Please design the output flange of a robot wrist. Its outer face is the datum and must follow ISO 9409-1-40-4-M6: 50 h8 outside, 25 H7 inside and clear for 6 mm, four M6 on a 40 mm circle, and a 6 H7 pin hole on the same circle.

It bolts to a reducer output 14 mm behind that face, which has a 26 mm bore and eight M3 threads on a 35 mm circle. Deeper in, a 20 mm bore spins, and screw heads spin 34 mm behind the datum.

The flange also holds a slip ring: body 15.5 across, ending 29 mm deep, with a rim 24.6 across and 1.5 thick on two M2.5, 20 mm apart. Behind it a 9 x 13 x 3 lip seal runs on a fixed tube. Two 5 mm round connectors must leave through the rim, opposite each other.

The tool loads it with 28 N m of bending and 30 N m of twist. Dry air. 600 a year.

Nearly everything here is concentric, so I turn it from C45 bar and then drill and tap it. Steel holds the M6 threads through many tool changes, and nickel plating protects the face without a thick coat on the fits.

The disc is 14 mm thick, as the reducer's face dictates. A 25.98 mm spigot centres it in the 26 bore. Eight M3, at about 2.2 kN each, grip 8 × 2.2 kN × 0.15 × 17.5 mm = 46 N m, against 30. Their heads are sunk 7 mm and lie between the M6 holes.

The 25 mm recess goes 11.5 mm deep. The slip ring's rim then lies 10 mm under the face, so a standard tool still seats. Behind it an 18 mm neck runs inside the spinning 20 mm bore, carries the lip seal in its end, and stops at 33.5 mm, half a millimetre before the screw heads.

The two connector holes enter the rim 8.6 mm behind the face and break into the recess.

The part in FreeCAD (millimetres):

```python
"""Tool flange."""

import math
import FreeCAD as App
import Part
from FreeCAD import Vector


def polar(r, angle):
    return r * math.cos(math.radians(angle)), r * math.sin(math.radians(angle))


def ring(pcd, count, start=0):
    return [polar(pcd / 2, start + 360 * k / count) for k in range(count)]


FLANGE_REACH = 97
DRILL_POINT = 140
PITCH = {2.5: 0.45, 3: 0.5, 4: 0.7, 5: 0.8, 6: 1, 8: 1.25, 10: 1.5, 12: 1.75}
TAP_DRILL = {2.5: 2.05, 3: 2.5, 4: 3.3, 5: 4.2, 6: 5, 8: 6.8, 10: 8.5}
CLEAR = {2.5: 2.9, 3: 3.4, 4: 4.5, 5: 5.5, 6: 6.6, 8: 9, 10: 11, 12: 14}
SLIP = 0.04
SLEEVE_SEAL = (9, 13, 3)
J6_OUTPUT_BORE = 26
SLIP_RING = (15.5, 19)
SLIP_RING_FLANGE = (24.6, 1.5)
SLIP_RING_SCREWS = ring(20, 2, 90)
RECESS_FLOOR = -11.5
SLIP_RING_END = RECESS_FLOOR + SLIP_RING_FLANGE[1]
SLIP_RING_Z = SLIP_RING_END - SLIP_RING[1]
FLANGE_PLUG = (5, 20)
J6_FACE = 83
J6_OUT_RING = ring(35, 8, 22.5)
TOOL_SCREWS, TOOL_PIN, PIN_DEEP = ring(40, 4, 45), [polar(20, 90)], 7  # ISO 9409-1-40-4-M6
RECESS_D = 25
OUTLET_AT = (0, -8.6)
START = SLIP_RING_Z - 1.5 - SLEEVE_SEAL[2]
OUTSIDE = [(18, -22), (J6_OUTPUT_BORE - SLIP / 2, J6_FACE - FLANGE_REACH), (50, 0)]
INSIDE = [(SLEEVE_SEAL[1], SLIP_RING_Z - 1.5), (11, SLIP_RING_Z - 0.5), (SLIP_RING[0], RECESS_FLOOR), (RECESS_D, 0)]
LEAD = 0.4


def slope(angle):
    return math.tan(math.radians(angle))


def spun(corners):
    """A solid about z through corners (r, z)."""
    points = [Vector(r, 0, z) for r, z in corners]
    half = Part.Face(Part.makePolygon(points + points[:1]))
    return half.revolve(Vector(0, 0, 0), Vector(0, 0, 1), 360)


def stairs(start, steps, lead, inward):
    """The corners (r, z) along the outside or inside of a turned piece, with a lead-in on each edge."""
    way, corners = (-1 if inward else 1), []
    for k, (d, end) in enumerate(steps):
        drops = [way * (d - steps[n][0]) / 2 if 0 <= n < len(steps) else 2 * lead for n in (k - 1, k + 1)]
        first, last = (min(lead, max(drop, 0) / 2) for drop in drops)
        if first:
            corners.append((d / 2 - way * first, start))
        corners += [(d / 2, start + first), (d / 2, end - last)]
        if last:
            corners.append((d / 2 - way * last, end))
        start = end
    return corners


def flat(d, depth):
    return spun([(0, 0.2), (d / 2, 0.2), (d / 2, -depth), (0, -depth)])


def drilled(d, depth):
    r = d / 2
    return spun([(0, 0.2), (r, 0.2), (r, -depth), (0, -depth - r / slope(DRILL_POINT / 2))])


def stepped(d, depth, drill, deep):
    """A tapped or reamed hole, with the drill's full diameter going deeper under it."""
    r, core = d / 2, drill / 2
    return spun([(0, 0.2), (r, 0.2), (r, -depth), (core, -depth), (core, -deep),
                 (0, -deep - core / slope(DRILL_POINT / 2))])


def reamed(d, depth):
    return stepped(d, depth, d - 0.2, depth + 1)


def tapped(d, depth):
    return stepped(d, depth, TAP_DRILL[d], depth + 2 * PITCH[d])


def placed(tool, at, out=Vector(0, 0, 1)):
    """The tool at a place on a face, with its z out of the face."""
    return tool.transformed(App.Placement(at, App.Rotation(Vector(0, 0, 1), out)).toMatrix())


piece = spun(stairs(START, OUTSIDE, LEAD, False) + stairs(START, INSIDE, LEAD, True)[::-1])

holes = [
    (flat(6, 7), J6_OUT_RING, 0),  # screw heads
    (drilled(CLEAR[3], 8), J6_OUT_RING, -7),  # screws
    (reamed(6, PIN_DEEP), TOOL_PIN, 0),  # pin hole
    (tapped(6, 9.5), TOOL_SCREWS, 0),  # tool screws
    (tapped(2.5, 7.5), SLIP_RING_SCREWS, RECESS_FLOOR),  # slip ring screws
]
for tool, places, top in holes:
    for x, y in places:
        piece = piece.cut(placed(tool, Vector(x, y, top)))

# lead sockets
for s in (1, -1):
    at = Vector(s * OUTSIDE[-1][0] / 2, *OUTLET_AT)
    piece = piece.cut(placed(drilled(FLANGE_PLUG[0], 14), at, Vector(s, 0, 0)))

result = piece
Part.show(result)
```
